Two arc magnets are glued inside a motor's round housing. Something must press them apart at the top, so that their lower edges stay on a fixed stop while the glue sets and afterwards.
- Housing bore: 38.4 mm. Lengths run from the housing's front face.
- Magnets: from 7.5 to 42.5, between radii 14.7 and 19.15. Their upper edges lie on radial planes, 25° to each side of the upright.
- Rotor: 28.5 mm across, turning inside; keep at least 1 mm away.
- A mounting screw, 4 mm across and 14.5 above the axis, reaches back to 7.
- It goes in from the rear, in one straight push, and must stay put without fixings.
- 500,000 a year; -30 °C up to the heat of a working motor.

One piece of 1.2 mm spring steel wire, bent to a U, presses on both magnets at once. A stamped clip would need its own die and give nothing more here.

The legs are 20 mm long and run along the magnets' edges from 18 to 38, so each edge is pressed along more than half its length. Their centres lie 7.5 mm to each side of the upright and 17 above the axis. That is close under the housing's bore, which keeps them from riding outward.

A half circle joins the legs at the front. Its foremost point is at 9.9, which leaves 2.9 mm to the longest screw. The wire's underside is 16.4 above the axis, 2.1 clear of the rotor. The U is bent wider than it sits, with its legs 10° open, so squeezing it in gives the force, and friction holds it. The model shows it squeezed. Don't bend it to the model's parallel legs: they are only 0.2 mm too wide on each side, which the magnets' tolerance can use up.

The model, in build123d:

```python
"""Magnet spring, drawn squeezed as in the motor; when free, its legs stand 10 degrees open.

The origin is midway between the legs' front ends, 18 behind the housing's front face and 17 above the axis; z points to the rear.
"""

from math import asin, radians, sin
from build123d import *

GLUE = 0.05
CAN_D = 42
WALL = 1.8
BORE_R = CAN_D / 2 - WALL
MAGNET_ARC = 130
CLIP_WIRE = 1.2
CLIP_LEG = 20
CLIP_PRESS = 0.2
CLIP_R = BORE_R - CLIP_WIRE / 2 - GLUE
CLIP_AT = radians(90 - MAGNET_ARC / 2) - asin((CLIP_WIRE / 2 - CLIP_PRESS) / CLIP_R)
CLIP_X = CLIP_R * sin(CLIP_AT)

with BuildPart() as spring:
    with BuildLine(Plane.XZ) as path:
        Line((CLIP_X, CLIP_LEG), (CLIP_X, 0))
        ThreePointArc((CLIP_X, 0), (0, -CLIP_X), (-CLIP_X, 0))
        Line((-CLIP_X, 0), (-CLIP_X, CLIP_LEG))
    with BuildSketch(Plane.XY.offset(CLIP_LEG)):
        with Locations((CLIP_X, 0)):
            Circle(CLIP_WIRE / 2)
    sweep(path=path.line)

result = spring.part
```
